A crossed roller bearing carries a robot's tool flange. Its outer ring must be clamped, without play, up against an aluminium housing. Heights are from the housing's lower face, up positive.
- Housing: a recess 46 mm across, 3 mm deep, whose floor takes the bearing; 66 mm outside with two flats 59 mm apart.
- Bearing: 25 × 41 × 8 mm, from −5 to +3 mm.
- Screws: eight M3, through the housing into threads that start at 12 mm, on a 59 mm circle at 48, 76, 104, 132, 228, 256, 284 and 312°.
- Tool flange: a turning neck of 37.2 mm passes through; its 40 mm rim turns from −7.5 mm down.
- Moment 17 N m at peak; the part is seen and touched.
- 1,000 a year.

Little metal can be left round the bearing and under the screw heads, so the ring is steel: C45, turned from bar, with holes, notches and flats milled, then tumbled and nickel plated.

The bearing sits in a 41 mm pocket 7.8 mm deep. As the bearing is 8 mm high, it stands 0.2 mm proud, and the ring also stays 0.2 mm off the housing's face. So the screws press on the bearing and on nothing else. A bearing of this bore may be up to 0.12 mm narrower than its nominal width. With gaps of only 0.1 mm, the ring would then meet the housing first and leave the bearing 0.02 mm of play. The pocket's floor lies 7.8 mm below the spigot's top and 4.8 mm below the face. Both depths are held to ±0.03 mm, and the housing's designer is asked to hold the recess's depth as closely, which leaves a gap of at least 0.02 mm with the narrowest bearing. A lip 2 mm thick holds the bearing from below. The lip's 38 mm bore leaves 0.4 mm round the turning neck, which helps to keep dirt out.

A spigot, 46 mm across and 3 mm high, centres the ring in the housing. The lower face lies at −7 mm, 0.5 mm above the turning rim. Each screw head is sunk 4 mm, with 2.8 mm left under it. The counterbores are open to the edge, as a closed one would leave a 0.25 mm sliver.

The model, in build123d:

```python
"""Bearing ring. It stays 0.2 short of the housing (here the nose), so that its screws clamp the bearing's outer ring, even if that is 0.12 narrow.

The housing's lower face lies at z = -55, and up is +z.
"""

from build123d import *

CLEAR = {2: 2.4, 2.5: 2.9, 3: 3.4, 4: 4.5, 5: 5.5, 8: 9}
COUNTERBORE = {2: 4.3, 3: 6.5, 4: 8, 5: 9.5}
ROLLER_D = 41
ROLLER_W = 8
WRIST_X = 29.5
NOSE_R, NOSE_Z, NOSE_RING_Z, NOSE_PCD, NOSE_SCREWS = 33, (-55, -43), -62, 59, (48, 76, 104, 132, 228, 256, 284, 312)
NOSE_SPIGOT, NOSE_SINK = 46, 4
ROLLER_Z = NOSE_RING_Z + 2
UP, DOWN = (Align.CENTER, Align.CENTER, Align.MIN), (Align.CENTER, Align.CENTER, Align.MAX)
CUT, KEEP = Mode.SUBTRACT, Mode.INTERSECT


def on_z(z, x=0, y=0, way=1):
    return Plane((x, y, z), x_dir=(1, 0, 0), z_dir=(0, 0, way)).location


def bolt_circle(seat, pcd, screws):
    """Seats on a circle: so many at even steps, half a step off the x axis, or at the angles listed."""
    angles = [(k + 0.5) * 360 / screws for k in range(screws)] if isinstance(screws, int) else screws
    return [seat * Rot(0, 0, a) * Pos(pcd / 2, 0, 0) for a in angles]


def raised(seats, height):
    return [seat * Pos(0, 0, height) for seat in seats]


def facing(seats):
    """The same places, seen from the piece that lies on them."""
    return [seat * Rot(180, 0, 0) for seat in seats]


NOSE_SEATS = bolt_circle(on_z(NOSE_Z[1], way=-1), NOSE_PCD, NOSE_SCREWS)


def holes(seats, d, depth):
    with Locations(*seats):
        Cylinder(d / 2, depth, align=DOWN, mode=CUT)


def screw_holes(seats, m, grip, sink=0):
    """Clearance holes through a piece that lies on these tapped seats, counterbored above the grip."""
    holes(facing(seats), CLEAR[m], grip)
    if sink:
        holes(raised(seats, grip + sink), COUNTERBORE[m], sink)


def notches(seats, depth):
    """Counterbores for M3 heads that lie open to the rim."""
    with Locations(*seats):
        Cylinder(COUNTERBORE[3] / 2, depth, align=UP, mode=CUT)
        Box(8, COUNTERBORE[3], depth, align=(Align.MIN, Align.CENTER, Align.MIN), mode=CUT)


def block(x=(-300, 300), y=(-300, 300), z=(-300, 300), mode=Mode.ADD):
    with Locations((sum(x) / 2, sum(y) / 2, sum(z) / 2)):
        Box(abs(x[1] - x[0]), abs(y[1] - y[0]), abs(z[1] - z[0]), mode=mode)


def turned(profile, seat=Location(), lead_ins=(), rounds=()):
    """A profile (radius, height) revolved about the seat's axis, with lead-ins at the corners listed by number, and rounds (corner, radius)."""
    with BuildPart() as body:
        with BuildSketch(Plane.XZ) as section:
            Polygon(*profile, align=None)
            if lead_ins:
                chamfer([section.vertices().sort_by_distance(profile[k])[0] for k in lead_ins], 0.3)
            for k, radius in rounds:
                fillet(section.vertices().sort_by_distance(profile[k])[0], radius)
        revolve(axis=Axis.Z)
    return seat * body.part


spigot, top, face = NOSE_SPIGOT / 2 - 0.02, ROLLER_Z + ROLLER_W - 0.2, NOSE_Z[0] - 0.2
with BuildPart() as ring:
    add(turned([(19, NOSE_RING_Z), (NOSE_R, NOSE_RING_Z), (NOSE_R, face), (spigot, face), (spigot, top), (ROLLER_D / 2, top),
                (ROLLER_D / 2, ROLLER_Z), (19, ROLLER_Z)], lead_ins=[1, 4, 5]))
    block(x=(-WRIST_X, WRIST_X), mode=KEEP)
    screw_holes(NOSE_SEATS, 3, NOSE_Z[1] - NOSE_RING_Z)
    notches(raised(NOSE_SEATS, NOSE_Z[1] - NOSE_RING_Z - NOSE_SINK), NOSE_SINK)

result = ring.part
```
